At the end of each front arm of a spraying drone, this part holds the motor and houses its speed controller. The datum is the motor's upright axis where it crosses the arm's centre line; inboard is negative.

- The arm is a 30 mm tube that ends at -69 mm, with a 3.4 mm level cross hole at -81 mm.
- The motor stands on top: a 66 mm base with four M4 threads on a 40 mm circle. Its shaft end needs a 16 mm opening, and its leads come down at -23 mm through a 13 mm bush.
- The controller is 70 x 36 mm, centred at -4 mm, and 23.5 mm high with its plugs. It comes in from below on a flat cover with M3 holes at (-39, ±38) and (37, ±29.5). The leads lie in a loop above it.
- Thrust is 75 N upward, torque 2.2 N m.
- The motor must not roll about the tube.
- The pilot must recognise the front end from afar.
- 400 a year.

Motor and controller share a plan, so I stack them in one box milled from 6061 block, 166 mm long, 88 mm wide and 35 mm high.

The box is open below. Its bay is 30 mm deep, which leaves 6.5 mm over the controller's plugs for the looped leads. The walls are 2.2 mm and the floor under the motor 3 mm. The bay's inside corners have a 6.5 mm radius, so a 12 mm cutter can reach the full depth. Four round bosses in it take the cover's screws.

The neck holds the tube over 43 mm. A 1.6 mm slit runs through its outer 26 mm, and four M3 screws close it. Clamping alone could slip in a knock, so two M3 screws enter the tube's cross hole from the sides, in the part that isn't slit, and stop the roll. A 24 mm passage leads the wires from tube to bay.

Red anodising marks the front.

The model, in FreeCAD:

```python
"""Front motor mount. A box for the speed controller, open below, with a slit neck that clamps the tube."""

import math
import FreeCAD as App
import Part
from FreeCAD import Vector

PITCH = {3: 0.5, 4: 0.7, 5: 0.8}
THREAD, LEAD = 7.5, 0.4  # depth of blind M3 threads, and the chamfer that leads a pin or tube in
CLEAR = {3: 3.4, 4: 4.5}


def sin(degrees):
    return math.sin(math.radians(degrees))


def cos(degrees):
    return math.cos(math.radians(degrees))


SEAT_PLAY = 0.1  # of a tube in its socket, for the bond or the clamp
SLIT = 1.6
ARM_D = 30
MOUNT_HIGH, MOUNT_WALL, MOUNT_FLOOR, MOUNT_RECESS, MOUNT_R = 35, 2.2, 3, 2, 6.5
MOUNT_SIDE, MOUNT_NOSE = [(-75, 23), (-72, 23), (-42, 44), (42, 34)], 54
NECK_END, NECK_D, NECK_SEAT, NECK_WAY, NECK_EAR, NECK_R, NECK_SLIT_END = -112, 34.5, -69, 24, 7, 6.5, -86
NECK_X, NECK_HALF = MOUNT_SIDE[0]
NECK_SCREWS, NECK_SPOT_D, NECK_SPOT_Z, NECK_PIN_X = [(x, y) for x in (-106, -94) for y in (-19, 19)], 6.5, 6.5, -81
BAY_X, BAY_R, BOSS_R = -64, 6.5, 4
COVER_SCREWS = [(-39, -38), (-39, 38), (37, -29.5), (37, 29.5)]
MOTOR_Z = MOUNT_HIGH / 2 - MOUNT_RECESS
MOTOR_PCD, SHAFT_WAY, PHASE_X, PHASE_WAY = 40, 16, -23, 13  # four M4, as on 6215 motors


def hole(at, way, d, depth):
    return Part.makeCylinder(d / 2, depth, Vector(*at), Vector(*way))


def drilled(at, way, d, depth):
    """A blind hole that ends in the drill's point."""
    end = Vector(*at) + Vector(*way) * depth
    point = Part.makeCone(d / 2, 0, d / 2 / math.tan(math.radians(59)), end, Vector(*way))
    return [hole(at, way, d, depth), point]


def tapped(at, way, size, depth):
    """A blind thread, drilled three pitches deeper."""
    return drilled(at, way, size - PITCH[size], depth + 3 * PITCH[size]) + [hole(at, way, size, depth)]


MOTOR_SCREWS = [(MOTOR_PCD / 2 * cos(a), MOTOR_PCD / 2 * sin(a)) for a in range(45, 360, 90)]


def mount_outline():
    """The mount's plan, with sharp corners."""
    tip_x, tip_y = MOUNT_SIDE[-1]
    points = [Vector(x, y, 0) for x, y in reversed(MOUNT_SIDE)] + [Vector(x, -y, 0) for x, y in MOUNT_SIDE]
    edges = [Part.LineSegment(a, b).toShape() for a, b in zip(points, points[1:])]
    edges.append(Part.Arc(Vector(tip_x, -tip_y, 0), Vector(MOUNT_NOSE, 0, 0), Vector(tip_x, tip_y, 0)).toShape())
    return Part.Face(Part.Wire(edges))


def neck_profile():
    """The neck's section: a round with an ear on each side, filleted where they meet."""
    radius = NECK_D / 2
    turn = math.degrees(math.asin((NECK_EAR + NECK_R) / (radius + NECK_R)))
    foot = (radius + NECK_R) * cos(turn)
    touch_y, touch_z = radius * cos(turn), radius * sin(turn)
    mid_y = foot + NECK_R * cos(225 + turn / 2)
    mid_z = NECK_EAR + NECK_R + NECK_R * sin(225 + turn / 2)
    edges = []
    for s in (1, -1):
        def at(y, z):
            return Vector(NECK_END, s * y, s * z)

        edges += [
            Part.LineSegment(at(NECK_HALF, -NECK_EAR), at(NECK_HALF, NECK_EAR)),
            Part.LineSegment(at(NECK_HALF, NECK_EAR), at(foot, NECK_EAR)),
            Part.Arc(at(foot, NECK_EAR), at(mid_y, mid_z), at(touch_y, touch_z)),
            Part.Arc(at(touch_y, touch_z), at(0, radius), at(-touch_y, touch_z)),
            Part.Arc(at(-touch_y, touch_z), at(-mid_y, mid_z), at(-foot, NECK_EAR)),
            Part.LineSegment(at(-foot, NECK_EAR), at(-NECK_HALF, NECK_EAR)),
        ]
    return Part.Face(Part.Wire([e.toShape() for e in edges]))


half = MOUNT_HIGH / 2
outline = mount_outline()
mount = outline.translated(Vector(0, 0, -half)).extrude(Vector(0, 0, MOUNT_HIGH))
corners = [e for e in mount.Edges if e.BoundBox.ZLength > 1 and e.CenterOfMass.x > NECK_X + 1]
mount = mount.makeFillet(MOUNT_R, corners)
neck = neck_profile().extrude(Vector(NECK_X - NECK_END, 0, 0))
mount = mount.fuse(neck).removeSplitter()

# where the centre of a cutter of radius BAY_R may go
core = outline.makeOffset2D(-(MOUNT_WALL + BAY_R))
core = core.common(Part.makeBox(200, 200, 2, Vector(BAY_X + BAY_R, -100, -1))).Faces[0]
recess = core.makeOffset2D(BAY_R)
for x, y in COVER_SCREWS:
    core = core.cut(Part.makeCylinder(BOSS_R + BAY_R, 2, Vector(x, y, -1))).Faces[0]
bay = core.makeOffset2D(BAY_R)

cuts = [
    recess.translated(Vector(0, 0, half)).extrude(Vector(0, 0, -MOUNT_RECESS)),
    bay.translated(Vector(0, 0, -half)).extrude(Vector(0, 0, half + MOTOR_Z - MOUNT_FLOOR)),
]

# the tube's socket with its lead-in, and the way on into the bay
seat = (ARM_D + SEAT_PLAY) / 2
bore = Part.makePolygon([Vector(x, y, 0) for x, y in (
    (NECK_END, 0),
    (NECK_END, seat + LEAD),
    (NECK_END + LEAD, seat),
    (NECK_SEAT, seat),
    (NECK_SEAT, NECK_WAY / 2),
    (BAY_X + BAY_R, NECK_WAY / 2),
    (BAY_X + BAY_R, 0),
    (NECK_END, 0),
)])
cuts.append(Part.Face(bore).revolve(Vector(0, 0, 0), Vector(1, 0, 0), 360))
cuts.append(Part.makeBox(NECK_SLIT_END - NECK_END, 3 * NECK_HALF, SLIT, Vector(NECK_END, -1.5 * NECK_HALF, -SLIT / 2)))

for x, y in NECK_SCREWS:
    cuts.append(hole((x, y, NECK_SPOT_Z), (0, 0, 1), NECK_SPOT_D, half))
    cuts.append(hole((x, y, 0), (0, 0, 1), CLEAR[3], half))
    cuts.append(hole((x, y, 0), (0, 0, -1), 3, half))
cuts.append(hole((NECK_PIN_X, NECK_HALF, 0), (0, -1, 0), 3, 2 * NECK_HALF))
for points, d in ((MOTOR_SCREWS, CLEAR[4]), ([(0, 0)], SHAFT_WAY), ([(PHASE_X, 0)], PHASE_WAY)):
    for x, y in points:
        cuts.append(hole((x, y, -half), (0, 0, 1), d, MOUNT_HIGH))
for x, y in COVER_SCREWS:
    cuts += tapped((x, y, -half), (0, 0, 1), 3, THREAD)

for tool in cuts:
    mount = mount.cut(tool)

result = mount.removeSplitter()
Part.show(result)
```
